At the end of each drone arm a pod holds the motor's speed controller. This lid closes the pod from below and holds the controller up. Datum: motor axis at the pod's underside, x outward, z up, mm.
- Opening: a 41 round cut flat at x −13.5, with a 19 wide nose to x 30.5.
- Pod bosses at (0,±17) and (27.5,0), faces at z 3.2, for 2.2 mm tapping screws with heads 4.2 across and 1.8 high. The underside stays flush.
- The controller's socket block, 27 wide and 10 long, is centred at x 10. Its underside must sit at z 5.45, which presses a soft heat pad above it from 3 to 2.35. Plugs enter from −x.
- A lamp board stands at x 22 to 23, with its edge at z 1.7.
- Rain that gets in must drain; the controller needs air.
- 600 a year.

The lid has to do more than close the hole: its height sets the heat pad's squeeze, 22%. Six posts of 3.8 mm therefore rise from a 1.5 mm plate and carry the controller's socket block at 5.45 mm. Lips 0.8 mm higher locate it at both sides and at the outer end, with 0.1 mm of play. Toward the arm they are cut away, so the plugs pass.

I print it in PA12 and paint it to match the pod; no mould has to be paid for.

The plate's outline is 0.2 mm smaller than the opening, and the two outer corner posts are trimmed to it, 20.3 mm from the motor axis. Left round, they would reach 20.41 mm, and the pod's wall stands at 20.5 mm. The 0.09 mm left would be less than the print's error and the paint can take up, so the lid might jam. At each screw the plate thickens to 3.2 mm to meet the pod's boss. The head sinks 1.9 mm, which hides its 1.8 mm and leaves 1.3 mm of nylon under it. Six slots, 16 × 2 mm, let air in and water out at the pod's lowest face.

CAD program (build123d, mm):

```python
"""Pod cover."""

from build123d import *

PRINT_GAP = 0.3
TAPPING_CLEAR = 2.5
POD_H = 21
MOUND_H = 4
ROOM_D = 41
ROOM_BACK = -13.5
ROOM_NOSE = 30.5
ROOM_HALF = 9.5
POD_COVER_T = 1.5
POD_SEAT = 3.2
POD_SCREWS = [(0, 17), (0, -17), (27.5, 0)]
SEAT_T = 2
THERMAL_GAP = 2.35
ESC_X, ESC_L, ESC_W, ESC_H, ESC_SOCKET_L = 7, 16, 27, 5.5, 10
POD_PLUG_L = 6
POD_PLUG_H = 5.2
LIGHT_X = 22
LIGHT_W = 22
LIGHT_T = 1
FLANGE_T = 4.5
MOTOR_Z = POD_H / 2 + MOUND_H - FLANGE_T
SEAT_Z = MOTOR_Z - SEAT_T
ESC_TOP = SEAT_Z - THERMAL_GAP
POD_PLUG_Z = ESC_TOP - ESC_H - POD_PLUG_H / 2
LOW = (Align.CENTER, Align.CENTER, Align.MIN)


def pod_room(inset=0):
    with BuildSketch() as room:
        Circle(ROOM_D / 2 - inset)
        Rectangle(ROOM_NOSE - inset, 2 * (ROOM_HALF - inset), align=(Align.MIN, Align.CENTER))
        with Locations((ROOM_BACK + inset, 0)):
            Rectangle(ROOM_D, ROOM_D, align=(Align.MAX, Align.CENTER), mode=Mode.SUBTRACT)
        fillet(room.vertices(), 1.5)
    return room.sketch


cradle, socket_x = POD_H / 2 + POD_PLUG_Z - POD_PLUG_H / 2, ESC_X + (ESC_L - ESC_SOCKET_L) / 2
with BuildPart() as cover:
    extrude(pod_room(0.2), POD_COVER_T)
    with Locations(POD_SCREWS):
        Cylinder(3.2, POD_SEAT, align=LOW)
    extrude(pod_room(0.2), POD_SEAT, mode=Mode.INTERSECT)
    with Locations((LIGHT_X + LIGHT_T / 2, 0, POD_COVER_T)):
        Box(LIGHT_T + 2 * PRINT_GAP, LIGHT_W, POD_SEAT, align=LOW, mode=Mode.SUBTRACT)
    with Locations([Pos(x, y) * Rot(180, 0, 0) for x, y in POD_SCREWS]):
        CounterBoreHole(TAPPING_CLEAR / 2, 2.25, POD_SEAT - 1.3, POD_SEAT)
    # Posts that cradle the corners of the speed controller's sockets; vents, which drain the pod too
    with Locations((socket_x, 0)), GridLocations(ESC_SOCKET_L - 1.4, ESC_W - 3.5, 2, 2):
        Cylinder(1.9, cradle + 0.8, align=LOW)
    with Locations((socket_x, 0)), GridLocations(0, ESC_W, 1, 2):
        Cylinder(1.9, cradle + 0.8, align=LOW)
    # The outer corner posts are trimmed to the plate's outline, clear of the pod's wall
    extrude(pod_room(0.2), POD_H, mode=Mode.INTERSECT)
    with Locations((socket_x - ESC_SOCKET_L / 2, 0, cradle)):
        Box(2 * POD_PLUG_L, ESC_W + 0.2, ESC_H, align=LOW, mode=Mode.SUBTRACT)
    with Locations((socket_x, 0, cradle)):
        Box(ESC_SOCKET_L + 0.2, ESC_W + 0.2, ESC_H, align=LOW, mode=Mode.SUBTRACT)
    with BuildSketch():
        with GridLocations(4, 0, 6, 1):
            SlotOverall(16, 2, rotation=90)
    extrude(amount=POD_COVER_T, mode=Mode.SUBTRACT)

result = cover.part
```
